Needed: 40,000 a year of a ring that keeps chips out of a ball nut and grease in. One sits in each end of the nut, and the same part must fit both.

Measured from the nut's end face and axis:
- Seat: 22 mm across, 5.2 mm deep, 0.5 mm corner radius. Nothing may stand out of it.
- Shaft: 16 mm, turning at up to 2,400 rpm, with a left-hand groove of 5 mm lead. The groove is two arcs of 1.68 mm radius round a 16.6 mm circle, shifted 0.06 mm each way.
- Retainer: a radial M3 set screw, 3 mm deep in the nut, its tip 10.4 mm from the axis. It must hold the ring axially and in step with the groove.
- At the screw's depth, seen from outside, the groove lies 87° clockwise from the screw at one end and 15° anticlockwise at the other.
- Rubbing drag should be nil.

A plain ring would let chips through along the groove, so this one has a helical ridge of 1.4 mm radius that fills it with about 0.2 mm clearance. The bore, 16.4 mm, clears the crest by the same amount. Nothing rubs, though fine dust can pass.

Acetal stands grease and moulds well at this volume. The ridge covers 300°, less than one turn, so the two mould halves can part along its crest. The outside has 0.5° draft.

The ring is 21.8 mm across and 4.8 mm thick, which leaves it 0.4 mm below the nut's face. A 0.35 mm chamfer on the inner edge clears the seat's corner radius.

Each screw tip stands in a closed pocket, 3.2 mm across and 0.5 mm deep, which locates the ring without squeezing it. The groove meets the screw at a different angle at each end, so there are two pockets, 102° apart. Two side pins at right angles form them.

The part in build123d (millimetres):

```python
"""Wiper, drawn about the middle of its thickness, 2.8 mm inside the nut's end face: +Z points out of the nut, +X through the groove.

Places in the nut count z from the flange's seat, 10 mm from the end face on the flange's side."""

from build123d import *

LEAD = 5
HAND = -1  # left-hand groove
BALL_CIRCLE = 16.6
SHAFT_D = 16
BARREL_D, BARREL_L = 27.99, 32  # 28 g6, for an H7 housing
FLANGE_T = 10
FLATS = 40
SEAT_DEPTH = 5.2
SET_INSET = 3
WINDOW_Z, WINDOW_ANGLE = 6.5, 15  # a point on the shaft's crest: z from the flange's seat, and degrees from the set screws
WIPER_D = 21.8
WIPER_T, WIPER_CHAMFER = 4.8, 0.35
WIPER_GAP, RIDGE_R, RIDGE_ANGLE = 0.2, 1.4, 300  # the ridge that runs in the groove
POCKET_D, POCKET_DEPTH = 3.2, 0.5  # the set screw's tip keys the wiper and keeps it in: one pocket for each end of the nut
POCKET_PULLS = {"+Y": (0, 1, 0), "+X": (1, 0, 0)}  # the ways in which the mould's side pins leave them
WIPER_INSET = SEAT_DEPTH - WIPER_T / 2
DRAFT = 0.5  # degrees, on the outside


def on_crest(z):
    """The place on the nut's axis at z whose +X points through the shaft's crest."""
    return Pos(0, 0, z) * Rot(0, 0, WINDOW_ANGLE + HAND * 360 * (z - WINDOW_Z) / LEAD)


def on_groove(z):
    """The same, with +X through the groove."""
    return on_crest(z) * Rot(0, 0, 180)


def radial(r, angle, z):
    """A place beside the axis whose +Z points outward."""
    return Rot(0, 0, angle) * Pos(r, 0, z) * Rot(0, 90, 0)


SET_HOLES = [radial(FLATS / 2, 0, SET_INSET - FLANGE_T), radial(BARREL_D / 2, 0, BARREL_L - SET_INSET)]
WIPERS = [on_groove(WIPER_INSET - FLANGE_T) * Rot(180, 0, 0), on_groove(BARREL_L - WIPER_INSET)]
SET_TIPS = [radial(WIPER_D / 2 - POCKET_DEPTH, 0, hole.position.Z) for hole in SET_HOLES]
POCKETS = [place.inverse() * tip for place, tip in zip(WIPERS, SET_TIPS)]
RIDGE_START = Pos(0, 0, -LEAD * RIDGE_ANGLE / 720) * Rot(0, 0, -HAND * RIDGE_ANGLE / 2)


def helical(section, angle=360):
    """A section, drawn as radius and height, swept along the lead."""
    with BuildPart() as turn:
        with BuildLine():
            path = Helix(LEAD, LEAD * angle / 360, BALL_CIRCLE / 2, lefthand=HAND < 0)
        sweep(Plane.XZ * section, path, is_frenet=True)
    return turn.part


with BuildSketch() as bead:
    with Locations((BALL_CIRCLE / 2, 0)):
        Circle(RIDGE_R)
ridge = helical(bead.sketch, RIDGE_ANGLE)
with BuildPart() as wiper:
    with BuildSketch(Plane.XY.offset(WIPER_T / 2)):
        Circle(WIPER_D / 2)
    extrude(amount=-WIPER_T, taper=DRAFT)
    chamfer(wiper.edges().sort_by(Axis.Z)[0], WIPER_CHAMFER)
    Hole(SHAFT_D / 2 + WIPER_GAP)
    with Locations(RIDGE_START):
        add(ridge)
    Cylinder(WIPER_D, WIPER_T, mode=Mode.INTERSECT)
    # pockets for the set screws
    for place, pull in zip(POCKETS, POCKET_PULLS.values()):
        with BuildSketch(Plane(place)):
            Circle(POCKET_D / 2)
        extrude(amount=2 * POCKET_DEPTH, dir=pull, mode=Mode.SUBTRACT)

result = wiper.part
```
